- Plug contact at each end of an aluminium busbar, 8 × 4 mm in section. It enters sprung jaws when two trunking lengths are pushed together.
- Its tip stands 90 mm past the bar's end, on the bar's own centre plane. The bar's flank is free for the connection, and its full section must stay in use.
- An insulator slot of 4.3 × 25.4 mm is threaded over it from the tip.
- The jaws are 25 mm wide and touch each flank 19 mm behind the tip with 80 N. Heat moves the blade up to 1.6 mm in them.
- Four blades enter at once. They may take about 200 N of the fitter's push.
- Carries 100 A now; the plug face must also suit 250 A later.
- Indoors, inside a closed casing, greased.
- 96,000 needed yearly.

A contact that slides with every change of load needs a surface that stays conductive, so the blade is silvered copper. At 25 × 4 mm the plug face has 100 mm², or 2.5 A/mm² at the later 250 A, and it passes the insulator's slot.

The tail narrows to 8 mm, the bar's width. It is cranked sideways by 4 mm, so it lies on the bar's flank while the blade stays in line with the bar. The lap is 14 mm long: 14 × 8 = 112 mm², 3.5 times the bar's section. An ultrasonic weld joins it there and takes nothing out of the aluminium.

The tip is bevelled 1.5 mm on each side over 12 mm, down to 1 mm thick. With slope and greased friction together at about 0.30, eight flanks × 80 N × 0.30 = 190 N. The bevel ends 7 mm before the contact line, so the jaws stay on flat metal when the bar moves 1.6 mm.

Blanking and cranking are press work; the bevels are ground afterwards.

The model, in CadQuery:

```python
"""End blade. Silvered copper, lap-welded by its cranked neck to the bar's flank. It lies flat, its tip toward +y.

y = 0 is the tail's end, 14 mm back from the bar's end; z = 0 is the bar's centre plane.
"""

from math import radians, tan
import cadquery as cq

BAR_T = 4
BAR_W = 8
WELD_L, CRANK_ANGLE = 14, 30  # the blade's neck is cranked onto the bar's flank: a lap of 3.5 times its section, which takes no length
BLADE_W = 25
BLADE_FLAT, BLADE_SHOULDER, BLADE_NECK = 70, 8, 26  # shoulder and neck
BLADE_L = BLADE_FLAT + BLADE_SHOULDER + BLADE_NECK
BEVEL_L, BEVEL_T = 12, 1.5  # four greased blades spread their jaws with 190 N


def slope(angle):
    return tan(radians(angle))


def both_sides(points):
    """The right half of an outline, followed by its left half."""
    return [*points, *[(-x, y) for x, y in reversed(points)]]


def edge_at(point):
    """The edge across the sheet at a corner (y, z) of its section."""
    return cq.selectors.NearestToPointSelector((0, *point))


CRANK_START = WELD_L + BAR_T / 2
CRANK_END = CRANK_START + BAR_T / slope(CRANK_ANGLE)
MITRE = BAR_T / 2 * slope(CRANK_ANGLE / 2)

# corners of the cranked sheet's upper and lower faces
upper = [(CRANK_START + MITRE, BAR_T * 1.5), (CRANK_END + MITRE, BAR_T / 2)]
lower = [(CRANK_START - MITRE, BAR_T / 2), (CRANK_END - MITRE, -BAR_T / 2)]

sheet = (
    cq.Workplane("YZ", origin=(-BLADE_W, 0, 0))
    .polyline([
        (0, BAR_T * 1.5), *upper, (BLADE_L, BAR_T / 2),
        (BLADE_L, -BAR_T / 2), *reversed(lower), (0, BAR_T / 2),
    ])
    .close()
    .extrude(2 * BLADE_W)
    .edges(edge_at(upper[0]) + edge_at(lower[1]))
    .fillet(2 * BAR_T)  # outside of the bends
    .edges(edge_at(lower[0]) + edge_at(upper[1]))
    .fillet(BAR_T)  # inside of the bends
)

outline = (
    cq.Workplane("XY", origin=(0, 0, -2 * BAR_T))
    .polyline(both_sides([(BAR_W / 2, 0), (BAR_W / 2, BLADE_NECK), (BLADE_W / 2, BLADE_NECK + BLADE_SHOULDER), (BLADE_W / 2, BLADE_L)]))
    .close()
    .extrude(4 * BAR_T)
    .edges("|Z and (not <Y)")
    .fillet(BAR_T / 2)
)

bevel = (  # bevels that spread the jaws
    cq.Workplane("YZ", origin=(-BLADE_W, 0, 0))
    .polyline([(BLADE_L - BEVEL_L, BAR_T / 2), (BLADE_L, BAR_T / 2 - BEVEL_T), (BLADE_L, BAR_T / 2)])
    .close()
    .extrude(2 * BLADE_W)
)

result = sheet.intersect(outline).cut(bevel).cut(bevel.mirror("XY"))
```
